Between a servo motor's winding space and its brake sits this wall, which supports the rotor's rear end and the brake. Datum: the joint with the brake housing, plus toward the motor.

- Motor body joins at 6 mm, brake housing at 0. Both have 50 mm bores, at least 5 mm deep, and the same outline: 57 mm square with fluted corners.
- M3 screws come from the front at (±24.5, ±13.5) mm and from the rear at (±13.5, ±24.5), and are held here. Two 2 mm pins pass at (7.5, 26.2) and (-7.5, -26.2).
- Bearing 10 x 22 x 6 from 3.7 to 9.7 mm. It must slide endwise on a 1.2 mm wave spring behind it, 30 N.
- Brake: 45 mm across, seated at -4.5 mm by three M3 screws on a 38 mm circle, at 60, 180 and 300 degrees from +x; 1.1 N m.
- An M3 earth point on the winding side.
- Both joints IP54. 1,000 a year.

The brake has to come off without opening the motor, so this plate takes both sets of screws in its own threads: four from the front and four from the rear.

It is turned from 6061-T6 with a 4.5 mm spigot on each side, each with an O-ring groove, then milled to the motor's outline and tapped.

Between the joints it is only 6 mm thick. The 8 mm bearing pocket therefore runs on into the front spigot, and the brake's threads start in the rear one. The pocket is 22.02 mm, so the outer ring can slide as the rotor grows. A 16 mm hole behind it clears the shaft and leaves a 3 mm ledge for the wave spring.

The earth thread sits 17 mm off the axis in the front spigot, beside the pocket. The pin holes go right through, so one long pin lines up both neighbours.

The part in OpenSCAD (millimetres):

```openscad
// Rear plate.

$fn = 180;
eps = 0.01;

PLATE_T = 6;
FLANGE_T = 6.5;
LEAD_IN = 0.5;
EDGE = 0.3;
SLIP = 0.04;  // play of a spigot in its bore
PITCH = 0.5;  // M3
REAR_BEARING = [10, 22, 6];  // 6900
ROLL_PIN_D = 2;
MOTOR_W = 57;
LOBE = 17.5;
LOBE_R = 4;
FLUTE_R = 6;
// a screw port lies in each lobe corner
PORT_FAR = MOTOR_W / 2 - LOBE_R;
PORT_NEAR = LOBE - LOBE_R;
MOTOR_BORE = 50;
SPIGOT_L = 4.5;
SEAL_GROOVE_D = 47.6;
SEAL_GROOVE_W = 2;
SEAL_AT = 2.2;
CLOCK_PINS = [[7.5, 26.2], [-7.5, -26.2]];
REAR_POCKET = 8;
REAR_HOLE_D = 16;
EARTH_XY = [0, -17];
PLATE_TAP = 6.5;
BRAKE_PCD = 38;
BRAKE_SCREW_ANGLE = 60;

// Four places, mirrored about both axes.
function corners(x, y) = [[x, y], [-x, y], [-x, -y], [x, -y]];

// Evenly spaced places on a circle.
function around(radius, count, start = 0) =
    [for (k = [0 : count - 1]) let (a = start + 360 * k / count) radius * [cos(a), sin(a)]];

TIE_PORTS = corners(PORT_FAR, PORT_NEAR);
COVER_PORTS = corners(PORT_NEAR, PORT_FAR);
BRAKE_SCREWS = around(BRAKE_PCD / 2, 3, BRAKE_SCREW_ANGLE);

SPIGOT_D = MOTOR_BORE - SLIP;
PLATE_BLANK_D = 65;  // the plate is turned round, then milled to the motor's outline
PLATE_TOP = PLATE_T + SPIGOT_L;
BEARING_BORE_D = REAR_BEARING[1] + SLIP / 2;  // the outer ring slides on the wave washer

// An O-ring's groove, centred on z.
module seal_groove(z) {
    translate([0, 0, z - SEAL_GROOVE_W / 2])
        rotate_extrude()
            translate([SEAL_GROOVE_D / 2, 0])
                square([(MOTOR_BORE - SEAL_GROOVE_D) / 2, SEAL_GROOVE_W]);
}

// A blind thread, with its deeper core hole, downward from z = 0.
module tapped_hole(size, depth) {
    core_depth = depth + 3 * PITCH;
    translate([0, 0, -depth])
        cylinder(d = size, h = depth + eps);
    translate([0, 0, -core_depth])
        cylinder(d = size - PITCH, h = core_depth + eps);
}

// A hole right through the flange.
module flange_hole(d) {
    translate([0, 0, -eps])
        cylinder(d = d, h = PLATE_T + 2 * eps);
}

// A square with fluted corners.
module motor_outline() {
    offset(r = LOBE_R) offset(delta = -LOBE_R)
        offset(r = -FLUTE_R) offset(delta = FLUTE_R)
            union() {
                square([MOTOR_W, 2 * LOBE], center = true);
                square([2 * LOBE, MOTOR_W], center = true);
            }
}

module turned_blank() {
    rotate_extrude()
        polygon([
            // outside, rising
            [SPIGOT_D / 2 - LEAD_IN, -SPIGOT_L],
            [SPIGOT_D / 2, -SPIGOT_L + LEAD_IN],
            [SPIGOT_D / 2, 0],
            [PLATE_BLANK_D / 2, 0],
            [PLATE_BLANK_D / 2, PLATE_T],
            [SPIGOT_D / 2, PLATE_T],
            [SPIGOT_D / 2, PLATE_TOP - LEAD_IN],
            [SPIGOT_D / 2 - LEAD_IN, PLATE_TOP],
            // bore, descending
            [BEARING_BORE_D / 2 + EDGE, PLATE_TOP],
            [BEARING_BORE_D / 2, PLATE_TOP - EDGE],
            [BEARING_BORE_D / 2, PLATE_TOP - REAR_POCKET],
            [REAR_HOLE_D / 2, PLATE_TOP - REAR_POCKET],
            [REAR_HOLE_D / 2, -SPIGOT_L]
        ]);
}

module plate() {
    difference() {
        intersection() {
            turned_blank();
            linear_extrude(2 * (FLANGE_T + SPIGOT_L), center = true)
                motor_outline();
        }

        // Seal grooves and holes for the clocking pins.
        for (z = [-SEAL_AT, PLATE_T + SEAL_AT])
            seal_groove(z);
        for (p = CLOCK_PINS)
            translate(p) flange_hole(ROLL_PIN_D);

        for (p = concat(TIE_PORTS, COVER_PORTS))
            translate(p) flange_hole(3);
        for (p = BRAKE_SCREWS)
            translate([p[0], p[1], -SPIGOT_L])
                rotate([180, 0, 0])
                    tapped_hole(3, PLATE_TAP);
        translate([EARTH_XY[0], EARTH_XY[1], PLATE_TOP])
            tapped_hole(3, PLATE_TAP);
    }
}

plate();
```
